The mask of a toy boxer gets a separate coloured right eyebrow, to give it a scowl. It sits where gloves strike and must not fall off.

Datum: head's middle plane (x 0), mask's rear plane (depth 0), brow hole's level (z 0).

- The mask's front is faceted, straight between these (x, depth) corners: at z −11 (0, 20), (6, 18), (11, 11); at z 0 (0, 20.6), (7.5, 19.2), (13, 11.5); at z 8 (0, 20), (7.5, 19.6), (13.3, 10).
- A straight 2 mm hole runs along the depth at x 7.2, through a wall 1.2 mm thick.
- The eye opening's upper edge passes (4.8, −5.5), (9.9, −2) and (11.3, −1.6) in (x, z).
- The crest's lower edge passes (0, 1.2), (6, 4.5) and (9, 7.4).
- The left brow mirrors this one across x 0.

60,000 a year; pressed on by a child.

A flat strip would rock on the facets, so the back follows the mask with a 0.1 mm gap, and the front follows it 1.6 mm further out. The brow wraps round the edge at x 7.5 on to the cheek, which also keeps it from turning on its single peg.

In front view it is a slanted wedge from x 1.3 to 10.3. It rises outward and grows from 1.6 to 4.7 mm in height, which gives the scowl. The lower edge stays above the eye opening and the upper edge below the crest.

The peg is 2 mm across and 3 long, with crush ribs. The hole lies beside the edge at x 7.5, so along the depth it is 1.2 mm long on the nose side and 2.1 mm on the cheek side. The peg's tip comes out of the wall on the nose side, but ends about 0.5 mm short on the cheek side. Three ribs grip over nearly the full thickness, and the one on the cheek side over only about 0.7 mm.

Peg and drafted edges lie along the depth. That lets the piece be injection moulded in ABS with a plain two-part tool, and its colour needs no painting.

CAD program (CadQuery, mm):

```python
"""Right brow. Here y is the height, with the brief's z 0 at y 157, and z is the depth; the right brow lies at negative x."""

import math
import cadquery as cq

DRAFT = 0.8
EASE, CRUSH = 0.05, 0.2  # a peg's shank is under its hole, and its four crush ribs are over it
LAND, TIGHT_SMALL = 1, 0.04  # only a short land at its root is over the hole all round; a thumb presses a peg home with about 45 N
LEAD_IN = 0.35
SMALL_PEG = 2  # pegs and their holes
FACE_ROWS = [(135, 7.2, (6.6, 10), (3.6, 14.6), 15.4), (146, 11.5, (11, 11), (6, 18), 20), (157, 13.5, (13, 11.5), (7.5, 19.2), 20.6),
             (165, 14, (13.3, 10), (7.5, 19.6), 20), (171, 10, (9.5, 9), (6.5, 16.6), 17), (175.5, 6.8, (6.3, 5), (5, 8), 8.3)]
BROW_PEG = (7.2, 157)
BROW_OUTLINE = [(1.2, 152.6), (10.3, 155.8), (10.3, 160.6), (1.2, 154.4)]
BROW_CORNER = 0.4


def grown(corners, grow):
    """The corners of an anticlockwise polygon, with its sides moved outwards by grow."""
    points = [cq.Vector(*c) for c in corners]
    ways = [(b - a).normalized() for a, b in zip(points, points[1:] + points[:1])]
    moved = []
    for k, point in enumerate(points):
        a, b = (cq.Vector(way.y, -way.x) for way in (ways[k - 1], ways[k]))
        moved.append(point + (a + b) * (grow / (1 + a.dot(b))))
    return moved


def peg(size, length):
    """A peg from the origin down: tight as far as a land past the hole's mouth, and eased from there on."""
    tight, eased = (size + TIGHT_SMALL) / 2, (size - EASE) / 2
    shank = (
        cq.Workplane("XZ")
        .polyline([
            (0, 0), (tight, 0), (tight, -LAND), (eased, -LAND - 0.1),
            (eased, LEAD_IN - length), (size / 2 - LEAD_IN, -length), (0, -length),
        ])
        .close()
        .revolve(360, (0, 0), (0, 1))
    )
    # Four crush ribs, ramped at the end that enters first
    across, end = size + CRUSH, length - LEAD_IN - 0.05
    ribs = (
        cq.Workplane("XY")
        .polygon(4, across)
        .workplane(offset=0.6 - end)
        .polygon(4, across)
        .workplane(offset=-0.6)
        .polygon(4, across - 2 * math.sqrt(2) * CRUSH)
        .loft(ruled=True)
    )
    return shank.union(ribs)


def face(grow):
    """The mask's form, larger all round by grow."""
    sections = []
    for y, rim, cheek, eye, middle in FACE_ROWS:
        half = [(rim + 0.1, -3), cheek, eye]
        outline = [*half, (0, middle), *((-x, depth) for x, depth in reversed(half))]
        sections.append(cq.Wire.makePolygon([cq.Vector(-p.x, y, p.y) for p in grown(outline, grow)], close=True))
    return cq.Workplane(obj=cq.Solid.makeLoft(sections, True))


def make_left_brow():
    outline = cq.Sketch().polygon([*BROW_OUTLINE, BROW_OUTLINE[0]]).vertices().fillet(BROW_CORNER).reset()
    return (
        cq.Workplane("XY", origin=(0, 0, 12))
        .placeSketch(outline)
        .extrude(13, taper=DRAFT)
        .intersect(face(1.7))
        .cut(face(0.1))
        .union(peg(SMALL_PEG, 3).translate((*BROW_PEG, 19.7)))
    )


result = make_left_brow().mirror("YZ")
```
